This is the lower outer body of a tracked pool cleaner: it covers both brushes, carries the upper shells and is what people lift the machine by. Datum: floor z = 0, machine centre, front toward −y; mm.

- Chassis: four screw bosses at x about ±156, y ±160, z 107. The tops of its brush hoods, front and rear, lie at z 98.9; close the pump's suction room down onto them, and against the side walls, whose inner faces lie at x ±146 and tops at z 128.
- Brushes: 92 across, axes at y ±180, z 45, reaching to x ±145.
- Tracks: inner faces at x ±163.
- Top shell: screws at (±144, −88), (±145, 5), (±145, 85), (±70, 199). The joint falls from z 171 at y −104 to z 139.5 at y 140.
- Front cover: two bosses ending at y −143, x ±108, z 216. Its joint rises from z 198 at y −122 to z 207 at y −185.
- A lead's grommet, 16 in its groove, at x 38, z 237.5.
- One hand lifts it nose up, full of water: 230 N.
- Chlorine, salt, sun; 50,000 a year.

The 230 N lift and the many joints settle this shell. It is one injection moulding in ASA, which stands the sun, with 2.7 mm walls; slides form the handle opening, the side holes and the bulkhead's three holes.

The opening is about 240 × 41 mm. Fingers go in and up, into a well 93 mm wide behind its upper edge. The well's front wall is 3.4 mm thick, and its cheeks run down onto two ribs of the inner wall, so the pull spreads below the lip. Eleven ribs, 8 mm apart, round the lip off into a bar for the hand.

Inner walls at y ±154 hang down to the hoods and close the suction room. The front one has eight ribs at 32 mm and shows through the opening. A bulkhead at y −143 takes the cover's screws and the grommet. Eight pads under the joint take the top shell, which lands inside a sunken seam line. An arch at each end clears the brushes; the front one is bevelled.

The part in build123d (millimetres):

```python
"""Body shell. Carries the brush arches, the handle, the ribbed wall and a deck for the cover and the top shell."""

import math
from functools import cache
from build123d import *

WALL, DRAFT, SEAM = 2.7, 0.6, 0.3
CLOSE = 0.15  # the gap where the suction room meets the pool; over the hoods it is 0.05
X, Y, Z = Vector(1, 0, 0), Vector(0, 1, 0), Vector(0, 0, 1)
SIDES = (1, -1)
WIDEST_Y, STATIONS = -40, [k / 10 for k in range(41)]
APRON = ((70, 160.3, -222, 222, 20, 20), (100, 159.8, -221, 219.5, 15, 15), (128, 159.3, -218, 214, 9.8, 9.6), (140, 159.1, -214, 211, 8.8, 8.8), (160, 158.7, -203, 205, 8, 8))
WALLS = (((133, 154.4, -213, 212, 7.6, 7.6), (152, 153.2, -203.5, 203, 6.8, 6.6), (166, 152.2, -197.5, 200, 6.2, 6.4), (185, 150.2, -190.5, 198, 5.7, 6.3), (206, 147.2, -185.3, 194, 5.2, 6.1), (240, 141, -179.3, 184, 4.8, 5.6)),
         ((240, 141, -179.3, 184, 4.8, 5.6), (278, 132, -157, 169, 4.8, 5.2)))
BELT = ((-203, 137, 151.5, 4), (-196, 133, 152, 3.6), (-185, 131, 152.5, 2.4), (-168, 141, 154, 1.2), (-150, 147, 156.5, 0.5), (-128, 152.5, 162, 0), (-100, 157.5, 169, 0),
        (-60, 152.5, 164, 0), (20, 142.5, 153.5, 0), (100, 133.5, 143, 0), (140, 131.5, 138, 0), (205, 131, 138, 0))  # y, z of crest and crease, bulge
ROLL = ((-205, 3), (-175, 4), (-140, 6), (-100, 10), (0, 11), (120, 13), (180, 15), (205, 16))  # y, and how far the round between wall and roof runs into each
RIDGE = ((-236, 226), (-175, 247.5), (-157, 253.5), (-136, 259), (-89, 265), (-40, 267), (10, 266), (45, 261), (80, 253), (112, 241), (140, 227.5), (170, 209), (195, 187), (236, 146))
CAMBER = ((0, -2), (60, -2.2), (86, -1.2), (104, 0), (118, -3), (130, -9), (140, -15.5), (160, -33), (180, -55))
CAMBER_SHARE = ((-236, 0.1), (-175, 0.15), (-140, 0.5), (-95, 0.9), (-40, 1), (236, 1))
LID_LIFT = ((-236, 0.2), (-30, 0.2), (45, 1.5), (145, 5), (236, 5))
SHELL_SEAM = ((-240, 214), (-122, 198), (-113, 177), (-104, 171), (140, 139.5), (240, 139.5))
LEG_Z, SKIRT_Z = 75, 116
BODY_GATE = (159.9, WIDEST_Y)
ARCH = ((145.6, 60), (145, 78), (142.5, 99), (133, 116), (112, 125.5), (70, 129.5), (0, 130.5))
REAR_ARCH = ((145.6, 60), (145, 78), (140, 95), (120, 103), (70, 105), (0, 105))
HANDLE = ((93, 153.5), (124, 187), (105, 192), (70, 194.5))
RIB_PITCH, RIBS, RIB_Y, PANEL_WALL_Y = 32, 8, -158.4, 154
ARCH_BEVEL, ARCH_Z, SCALLOP = (3.6, 1.9), 181, 1.5  # width and depth of the bevel; spring line and depth of the ribbed wall's arches
GRIP_HALF, GRIP_Y, GRIP_TOP, GRIP_WALL, GRIP_FLANGE, FOLD_Z = 46.4, -167.6, 224, 3.4, 5, 190  # the finger well behind the handle opening
SLOT_Z = 219
TUB_IN = 146
TUB_TOP = 128
HOOD = ((128.7, 60), (152.3, 96.2), (176, 96.2))
SKIRT_SCREWS, SKIRT_SCREW_Z = (-160, 160), 107  # reached through the wheels' windows once the caps are off
TOP_SCREWS = ((144.2, -88), (145, 5), (145, 85), (70, 199))
BULKHEAD_Y, COVER_SCREW = -143, (108, 216)
PANEL_LEADS = ((38, 18.5, 5), (47, 17, 3), (-47, 17, 3))  # x, height above SLOT_Z and diameter of each lead; only the first passes through the bulkhead
GROMMET = (16, 20, 2.5)  # groove, flanges and wall


def curve(table, at, column=1):
    """A smooth curve through a table's rows that never overshoots them."""
    xs, ys = [r[0] for r in table], [r[column] for r in table]
    rates = [(b - a) / (q - p) for a, b, p, q in zip(ys, ys[1:], xs, xs[1:])]
    slopes = [rates[0], *(2 * p * q / (p + q) if p * q > 0 else 0 for p, q in zip(rates, rates[1:])), rates[-1]]
    k = max(0, min(sum(x <= at for x in xs) - 1, len(xs) - 2))
    h = xs[k + 1] - xs[k]
    t = (at - xs[k]) / h
    return (1 + 2 * t) * (1 - t) ** 2 * ys[k] + t * (1 - t) ** 2 * h * slopes[k] + t * t * (3 - 2 * t) * ys[k + 1] + t * t * (t - 1) * h * slopes[k + 1]


def lean(height, degrees=DRAFT):
    return abs(height) * math.tan(math.radians(degrees))


def post(at, way, d, length, draft=DRAFT):
    """A round boss or core pin, d at its root and thinner toward its tip."""
    plane = Plane(origin=at, z_dir=way)
    return Solid.make_cone(d / 2, d / 2 - lean(length, draft), length, plane) if draft else Solid.make_cylinder(d / 2, length, plane)


def brick(xs, ys, zs):
    return Solid.make_box(*(abs(b - a) for a, b in (xs, ys, zs)), Plane((min(xs), min(ys), min(zs))))


def outline(points, radius=0):
    """A closed outline in XY, with its corners rounded."""
    wire = Wire.make_polygon([(u, v, 0) for u, v in points])
    return Face(wire).fillet_2d(radius, wire.vertices()).outer_wire() if radius else wire


def frame(us, vs, radius=0, inset=0):
    (u0, u1), (v0, v1) = sorted(us), sorted(vs)
    return outline([(u0 + inset, v0 + inset), (u1 - inset, v0 + inset), (u1 - inset, v1 - inset), (u0 + inset, v1 - inset)], radius and radius - inset)


def slab(xs, ys, zs, radius=0, draft=DRAFT):
    """A rib, pad or pocket: xs by ys at the first z, drawn in toward the second."""
    return Solid.make_loft([Pos(0, 0, z) * frame(xs, ys, radius, lean(z - zs[0], draft)) for z in zs], True)


def across(points, xs, radius=0):
    """A (y, z) outline drawn out along x."""
    return Solid.extrude(Face(Plane.YZ.offset(xs[0]) * outline(points, radius)), X * (xs[1] - xs[0]))


def along(wire, ys):
    """An (x, z) outline drawn out along y."""
    return Solid.extrude(Face(Plane.XZ.offset(-ys[0]) * wire), Y * (ys[1] - ys[0]))


def both(points):
    return [(s * x, y) for x, y in points for s in SIDES]


def wall_row(z, side=0.0, ends=0.0, rows=None):
    rows = rows or (APRON if z < WALLS[0][0][0] else WALLS[z > WALLS[0][-1][0]])
    half, front, rear, n_front, n_rear = (curve(rows, z, k) for k in range(1, 6))
    return half - side, WIDEST_Y - front - ends, rear - WIDEST_Y - ends, n_front, n_rear


def wall_x(y, z, side=0.0, ends=0.0):
    half, front, rear, n_front, n_rear = wall_row(z, side, ends)
    length, n = (front, n_front) if y < WIDEST_Y else (rear, n_rear)
    return half * (1 - (abs(y - WIDEST_Y) / length) ** n) ** (1 / n)


def wall_y(x, z, inset=0.0, rows=None):
    half, front, _, n, _ = wall_row(z, inset, inset, rows)
    return WIDEST_Y - front * (1 - (abs(x) / half) ** n) ** (1 / n)


def wall_point(station, z, side=0.0, ends=None, rows=None):
    """On the left wall. Station 0 is the middle of the front, 1 the front corner, 2 the widest place, 3 the rear corner and 4 the middle of the tail."""
    half, front, rear, n_front, n_rear = wall_row(z, side, side if ends is None else ends, rows)
    length, n = (-front, n_front) if station < 2 else (rear, n_rear)
    u, v = min(station, 4 - station, 1), min(abs(2 - station), 1)
    r = (abs(u) ** n + v**n) ** (1 / n)
    return Vector(half * u / r, WIDEST_Y + length * v / r, z)


def girdle(points):
    """A line all round the cleaner, through a point at each station and its mirror image."""
    return Wire([Edge.make_spline([(s * p.X, p.Y, p.Z) for p in points[::s]], [X * s, X * -s], parameters=STATIONS) for s in SIDES])


def level(z, side=0.0, ends=None, rows=None):
    return girdle([wall_point(t, z, side, ends, rows) for t in STATIONS])


def stacked(*groups):
    """A solid of lofts that stand on each other and meet in creases; its first and last lines are level."""
    faces = [face for lines in groups for face in Shell.make_loft(lines).faces()]
    return Solid(Shell([Face(groups[0][0]), *faces, Face(groups[-1][-1])])).fix()


@cache
def walls(side=0.0, ends=None):
    """The upright faces of the skin, set in by side and ends."""
    return stacked(*([level(rows[0][0] + (rows[-1][0] - rows[0][0]) * k / steps, side, ends, rows) for k in range(steps + 1)] for rows, steps in zip(WALLS, (8, 1))))


def station_y(station):
    return wall_point(station, HANDLE[0][1]).Y


def belt_section(station, inset):
    """Points up the apron to its crest, and points across the belt, which end inside the wall."""
    top, crease, bulge = (curve(BELT, station_y(station), column) for column in (1, 2, 3))
    foot = APRON[0][0]
    apron = [wall_point(station, foot + (top - inset / 2 - foot) * k / 6, inset, rows=APRON) for k in range(7)]
    crest, hollow = apron[-1], wall_point(station, crease - inset / 2, inset)
    knee = (crest + hollow) / 2 + Z * bulge * 1.4
    return apron, [crest * (1 - t) ** 2 + knee * 2 * t * (1 - t) + hollow * t * t for t in (0, 0.3, 0.6, 0.9, 1.2)]


@cache
def lower_body(inset=0.0):
    """The walls, standing in the apron and its belt."""
    apron, belt = ([girdle(row) for row in zip(*points)] for points in zip(*(belt_section(t, inset) for t in STATIONS)))
    return (stacked(apron, belt, [belt[-1], level(185, 25)]) + walls(inset)).solid()


def roof_z(x, y, inset=0.0, lid=False):
    top = lambda u, v: curve(RIDGE, v) + curve(CAMBER, abs(u)) * curve(CAMBER_SHARE, v) + lid * curve(LID_LIFT, v)
    return top(x, y) - inset * math.hypot(1, (top(x + 8, y) - top(x - 8, y)) / 16, (top(x, y + 8) - top(x, y - 8)) / 16)


@cache
def roof(inset=0.0, lid=False):
    """All that lies under the roof, or under the lid's higher top."""
    xs, sections = (-180, -160, -144, -130, -117, -103, -85, -55, 0, 55, 85, 103, 117, 130, 144, 160, 180), []
    for y in range(-234, 235, 18):
        top = [Vector(x, y, roof_z(x, y, inset, lid)) for x in xs]
        corners = [top[-1], (xs[-1], y, 60), (xs[0], y, 60), top[0]]
        sections.append(Wire([Edge.make_spline(top, parameters=list(xs)), *(Edge.make_line(p, q) for p, q in zip(corners, corners[1:]))]))
    return Solid.make_loft(sections)


def roll_section(station, inset):
    """Points across the round between wall and roof; it runs out just clear of each."""
    z = 230
    for _ in range(20):
        edge = wall_point(station, z, inset)
        z = roof_z(edge.X, edge.Y, inset)
    reach = curve(ROLL, station_y(station)) - 0.4 * inset
    inward = Z.cross(wall_point(station + 0.01, z, inset) - wall_point(station - 0.01, z, inset)).normalized()
    low, high = wall_point(station, z - 0.95 * reach, inset), edge + inward * 0.85 * reach
    high.Z = roof_z(high.X, high.Y, inset)
    knee = edge + ((low + high) / 2 - edge) * 0.2
    bend = [low * (1 - t) ** 2 + knee * 2 * t * (1 - t) + high * t * t for t in (0, 0.25, 0.5, 0.75, 1)]
    run_out = [low + (low - knee) * t - inward * 0.1 * reach * t * t for t in (1, 0.5)]
    return [run_out[0] - inward * 6, *run_out, *bend, *(high + (high - knee) * t for t in (0.5, 1))]


@cache
def skin(inset=0.0):
    rows = list(zip(*(roll_section(t, inset) for t in STATIONS)))
    clear, *lines = (girdle(row) for row in rows)
    roll = stacked([level(100, -15), clear], [clear, lines[0]], lines, [lines[-1], girdle([Vector(p.X, p.Y, 290) for p in rows[-1]])])
    return (walls(inset) & roof(inset) & roll).solid()


def seam_z(y):
    (y0, z0), (y1, z1) = next(pair for pair in zip(SHELL_SEAM, SHELL_SEAM[1:]) if y <= pair[1][0])
    return z0 + (z1 - z0) * (y - y0) / (y1 - y0)


def under_seam(down=0.0, reach=240):
    line = [(y - 0.8 * down, z - down) for y, z in SHELL_SEAM]
    return across([(-300, line[0][1]), *line, (300, line[-1][1]), (300, 0), (-300, 0)], (-reach, reach))


def under_skirt(reach=240):
    edge = [(300, LEG_Z + SEAM), (197, LEG_Z + SEAM), (186, SKIRT_SCREW_Z - 7), (148, SKIRT_SCREW_Z - 7), (140, SKIRT_Z)]
    return across([*edge, *((-y, z) for y, z in edge[::-1]), (-300, 0), (300, 0)], (-reach, reach))


def arch(points, ys):
    top = Edge.make_spline([*((x, z) for x, z in points), *((-x, z) for x, z in points[-2::-1])])
    return along(Wire([top, Edge.make_line(top @ 1, top @ 0)]), ys)


def arch_bevel():
    """The bevel round the front arch, drawn out forward."""
    edge, (width, depth) = Edge.make_spline([*ARCH, *((-x, z) for x, z in ARCH[-2::-1])]), ARCH_BEVEL
    steps = [k / 40 for k in range(41)]

    def ring(share, y=None):
        points = [edge @ t + (edge % t).cross(Z) * width * share for t in steps]
        top = Edge.make_spline([(p.X, y or wall_y(p.X, p.Y, depth * (1 - share), APRON), p.Y) for p in points], parameters=steps)
        return Wire([top, Edge.make_line(top @ 1, top @ 0)])

    return Solid.make_loft([ring(-0.2, -200), ring(-0.2), ring(1.3), ring(1.3, -260)], True)


def handle_outline(inset=0.0):
    """The handle opening in (x, z), or a line further in."""
    corners = [*HANDLE, *((-x, z) for x, z in HANDLE[::-1])]
    normals = [Vector(p[1] - q[1], q[0] - p[0]).normalized() for p, q in zip(corners, corners[1:] + corners[:1])]
    moved = [Vector(*c) + (a + b) * (inset / (1 + a.dot(b))) for c, a, b in zip(corners, normals[-1:] + normals, normals)]
    face = Face(outline([(p.X, p.Y) for p in moved]))
    for pick, radius in ((lambda v: v.Y < 165, 16), (lambda v: abs(v.X) > 110, 4.4)):
        face = face.fillet_2d(radius - inset, [v for v in face.vertices() if pick(v)])
    return face.outer_wire()


def deck_opening():
    return slab((-139, 139), (BULKHEAD_Y + 3.5, 134), (215, 125), 14, 0)


def handle_cut():
    return along(handle_outline(), (-260, -171))


def skirt_x(y):
    """The top of the chassis' boss, just inside the skirt."""
    return round(wall_x(y + math.copysign(3.7, y), SKIRT_SCREW_Z + 3.7, WALL, WALL) - 0.05, 1)


def skirt_holes(side):
    """Screw holes in the body shell's skirt, each with a flat seat."""
    return [post((side * x, y, SKIRT_SCREW_Z), X * side, d, 60, 0) for y in SKIRT_SCREWS for x, d in ((skirt_x(y) - 2, 4), (skirt_x(y) + 2.5, 7.4))]


def cover_holes():
    return [post((s * COVER_SCREW[0], BULKHEAD_Y + 5, COVER_SCREW[1]), -Y, 4, 130, 0) for s in SIDES]


def grommet_hole():
    x, z, _ = PANEL_LEADS[0]
    return post((x, BULKHEAD_Y + 5, SLOT_Z + z), -Y, GROMMET[0], 130, 0)


def fold_z(y):
    """Behind the grip, the top of the ribbed wall falls back at 45 degrees to let the fingers in."""
    return FOLD_Z + y + PANEL_WALL_Y + 1.7


def finger_rooms():
    """The finger well: under the grip's top flange, and over the fold. The two meet on a slant of 4 degrees."""
    lip, foot, rear = (GRIP_Y + GRIP_FLANGE, GRIP_TOP - 3), (GRIP_Y + 7.5, fold_z(GRIP_Y + 7.5)), BULKHEAD_Y - 0.3
    head = [f + 1.25 * (p - f) for p, f in zip(lip, foot)]
    under = Face(outline([(GRIP_Y - 8, 200), (GRIP_Y, 202.6), (GRIP_Y + 0.2, lip[1]), lip, foot, (GRIP_Y - 8, foot[1])]))
    under = under.fillet_2d(3.5, [v for v in under.vertices() if abs(v.X - GRIP_Y) < 1])
    over = across([foot, (rear, fold_z(rear)), (rear, head[1]), head], (-60, 60))
    xs, ys = (-GRIP_HALF, GRIP_HALF), (-190, -130)
    return Solid.extrude(Plane.YZ.offset(-60) * under, X * 120) & slab(xs, ys, (180, 230)), over & slab(xs, ys, (230, 180))


def pad_z(y):
    return seam_z(y) + 0.9


def between_sides(rise, gap=0):
    """The room between the side walls, which widens from the hoods upward (rise 1) or downward (-1)."""
    half = lambda z: TUB_IN - gap + rise * (z - HOOD[-1][1]) * math.tan(math.radians(0.55))
    return along(outline([(half(0), 0), (half(150), 150), (-half(150), 150), (-half(0), 0)]), (-250, 250))


ledge, face = HOOD[-1][1] + WALL + 0.05, -PANEL_WALL_Y - 1.7
ribs = [RIB_PITCH * (k - (RIBS - 1) / 2) for k in range(RIBS)]
bays = [x + RIB_PITCH / 2 for x in ribs[:-1]]
with BuildPart() as hanging:
    # inner walls hang from the deck, stand on the hoods and close the suction room
    add([slab((-165, 165), (y - 1.8, y + 1.8), (seam_z(y) + 1, ledge), draft=0.55) for y in (-PANEL_WALL_Y, PANEL_WALL_Y)])
    add(brick((-170, 170), (-170, 170), (1, TUB_TOP + CLOSE)) - between_sides(1, CLOSE), mode=Mode.SUBTRACT)
    add([slab((x - 1.5, x + 1.5), (RIB_Y - 1, 0.5 - PANEL_WALL_Y), (seam_z(RIB_Y), ledge), draft=0.55) for x in ribs])
    with BuildSketch(Plane.XZ.offset(PANEL_WALL_Y)):
        with Locations((0, ARCH_Z + 11)):
            Rectangle(RIB_PITCH * (RIBS - 1), 20)
        with Locations([(x, ARCH_Z) for x in bays]):
            Circle(RIB_PITCH / 2 - 1.1, mode=Mode.SUBTRACT)
    extrude(amount=1.7 + SCALLOP)
with BuildPart() as shell:
    # cover and top shell land on the deck, inside a sunken seam line
    add([lower_body() & under_seam(), walls(1) & under_seam(-SEAM), brick((158, BODY_GATE[0]), (BODY_GATE[1] - 5, BODY_GATE[1] + 5), (SKIRT_Z - 1, SKIRT_Z + 3.2))])
    add((lower_body(WALL) & under_seam(WALL - SEAM)) - hanging.part, mode=Mode.SUBTRACT)
    skirt = under_skirt() - brick((-TUB_IN - 1, TUB_IN + 1), (-170, 170), (90, 140))
    add([skirt, deck_opening(), handle_cut(), arch(ARCH, (-260, -186)), arch(REAR_ARCH, (260, 186))], mode=Mode.SUBTRACT)
    add(arch_bevel(), mode=Mode.SUBTRACT)
    # the grip: a wall with a top flange, cheeks that run down onto two ribs, and ribs that round the lip off into a bar
    half, front, back = GRIP_HALF + WALL, GRIP_Y - GRIP_WALL, BULKHEAD_Y + 1
    cheeks = across([(front, seam_z(front) - 1), (front + 0.2, GRIP_TOP), (GRIP_Y + 6, GRIP_TOP), (back, GRIP_TOP - 10), (back, fold_z(back) - 3.8), (-PANEL_WALL_Y, fold_z(-PANEL_WALL_Y) - 3.8), (-PANEL_WALL_Y, 201)], (-60, 60))
    lip = Face(outline([(-185.6, HANDLE[-1][1] + 0.3), (-179.5, HANDLE[-1][1] + 0.6), (GRIP_Y - 1, 204), (-184, 205)]))
    lip = Solid.extrude(Plane.YZ.offset(-60) * lip.fillet_2d(9, lip.vertices().sort_by(Axis.X)[2:3]), X * 120)
    add(cheeks & slab((-half, half), (-190, -130), (200, 230)) + slab((-half, half), (-190, -130), (200, 180)))
    gusset = across([(-162.4, 202), (-160.6, 184), (-PANEL_WALL_Y, 184), (-PANEL_WALL_Y, 202)], (-60, 60))
    add([gusset & slab((s * (GRIP_HALF - 1), s * (half - 0.1)), (-190, -130), (203, 183)) for s in SIDES])
    add(finger_rooms(), mode=Mode.SUBTRACT)
    add([lip & slab((x - 1, x + 1), (-190, -160), (206, 190)) for x in range(-40, 41, 8)])
    # the arches go on up the fold
    relief = across([(y, fold_z(y) + z) for y, z in ((face - SCALLOP, 0), (face - SCALLOP, SCALLOP), (BULKHEAD_Y, SCALLOP), (BULKHEAD_Y, -1), (face, -1))], (-GRIP_HALF, GRIP_HALF))
    add(relief - [post((x, face + ARCH_Z - FOLD_Z, 170), Z, RIB_PITCH - 2.2, 50, 0) for x in bays[2:-2]])
    # bulkhead behind the front cover, with a hole for the panel's lead; pads for the top shell; vents for the air under the rear deck
    bulkhead = slab((-150, 150), (BULKHEAD_Y - 0.2, BULKHEAD_Y + 3), (seam_z(BULKHEAD_Y) - 1.5, 262)) & skin(WALL + CLOSE)
    add([bulkhead, *(post((x, y, pad_z(y)), -Z, 9.4, 4.3) for x, y in both(TOP_SCREWS))])
    holes = [post((x, y, pad_z(y) + 1), -Z, 4, 7, 0) for x, y in both(TOP_SCREWS)] + [post((x, 180, seam_z(180) + 1), -Z, 4, 5, 0) for x in (-100, 0, 100)]
    add([*holes, *skirt_holes(1), *skirt_holes(-1), *cover_holes(), grommet_hole()], mode=Mode.SUBTRACT)

result = shell.part
```
